Level trays for battery and cargo are slung between a drone's leaning legs. Each corner of a tray hangs from one of these pieces.

Datum: a point on the leg's axis.
- Leg: aluminium tube 20 mm outside, 0.75 mm wall, leaning 20° from plumb with its top inboard. It must not be drilled here.
- A separate cap closes round the outboard half of the leg, with two M3 clearance holes 27 mm apart, square to the leg. The halves stay 1 mm apart.
- Tray: its top face lies level, 13 mm below the datum. Its M4 clearance hole is 22 mm inboard, in an ear 14 mm wide.
- A cable runs down beside the leg, its near side 18.5 mm from the leg's axis.
- Load: 40 N down at the tray's hole in a hard landing; vibration always.
- 1,600 a year.

With no hole allowed in the leg, friction has to hold the tray. The piece is half a clamp, milled from 6061 bar: 34 mm wide and 18 mm high, with half of a 20 mm bore. Its face stops 0.5 mm short of the leg's centre, so the screws squeeze the tube before the halves can meet. Two M3 threads run right through. At 500 N each they give about 2 x 0.15 x 1,000 = 300 N of grip against 40.

At 17 mm either side it leaves the cable 1.5 mm.

The leg leans and the tray doesn't, so the foot is cut at 20° to the clamp and its underside lies level. It reaches 27 mm inboard and is 10 mm wide, within the tray's ear. The foot is nearly 17 mm tall, which gives room for 10.5 mm of M4 thread from below without breaking through.

The part in FreeCAD (millimetres):

```python
"""Tray clamp."""

import math
import FreeCAD as App
import Part
from FreeCAD import Vector

PITCH = {2: 0.4, 3: 0.5, 4: 0.7, 5: 0.8, 6: 1, 8: 1.25}  # metric coarse
LEG = 20
LEAN = 20
SIN, COS = math.sin(math.radians(LEAN)), math.cos(math.radians(LEAN))
GRIP_WIDTH = 34
GRIP_H = 18
GRIP_BACK = 13.5
GRIP_GAP = 1
GRIP_SCREWS = 27
FOOT_DROP, FOOT_REACH, FOOT_WIDTH, FOOT_HOLE, FOOT_THREAD = 13, 27, 10, 22, 10.5
Z = Vector(0, 0, 1)


def hole(at, way, d, depth):
    return Part.makeCylinder(d / 2, depth, at, way)


def tapped(at, way, d, depth):
    """A blind thread, drilled four pitches deeper."""
    return [hole(at, way, d, depth), hole(at, way, d - PITCH[d], depth + 4 * PITCH[d])]


def both(width):
    return (-width / 2, width / 2)


def turn_xy(x, y, angle):
    c, s = math.cos(math.radians(angle)), math.sin(math.radians(angle))
    return (x * c - y * s, x * s + y * c)


def level(x, z):
    """A point given level and plumb from a clamp's centre, in the clamp's own x (square to the leg) and z (along it)."""
    x, z = turn_xy(x, z, -LEAN)
    return Vector(x, 0, z)


FOOT_AT, FOOT_WAY = level(-FOOT_HOLE, -FOOT_DROP), Vector(SIN, 0, COS)

top = -GRIP_BACK * SIN + GRIP_H / 2 * COS
heel = Vector(-GRIP_BACK, 0, (GRIP_BACK * SIN - FOOT_DROP) / COS)

grip = Part.makeBox(GRIP_BACK - GRIP_GAP / 2, GRIP_WIDTH, GRIP_H, Vector(-GRIP_BACK, -GRIP_WIDTH / 2, -GRIP_H / 2))

corner = Vector(-GRIP_BACK, 0, GRIP_H / 2)
outline = Part.makePolygon([corner, level(-FOOT_REACH, top), level(-FOOT_REACH, -FOOT_DROP), heel, corner])
outline.translate(Vector(0, -FOOT_WIDTH / 2, 0))
foot = Part.Face(outline).extrude(Vector(0, FOOT_WIDTH, 0))

clamp = grip.fuse(foot).removeSplitter()

holes = [hole(Vector(0, 0, -GRIP_H), Z, LEG, 2 * GRIP_H)]
for y in both(GRIP_SCREWS):
    holes.append(hole(Vector(0, y, 0), Vector(-1, 0, 0), 3, GRIP_BACK))
holes += tapped(FOOT_AT, FOOT_WAY, 4, FOOT_THREAD)
for h in holes:
    clamp = clamp.cut(h)

result = clamp
Part.show(result)
```
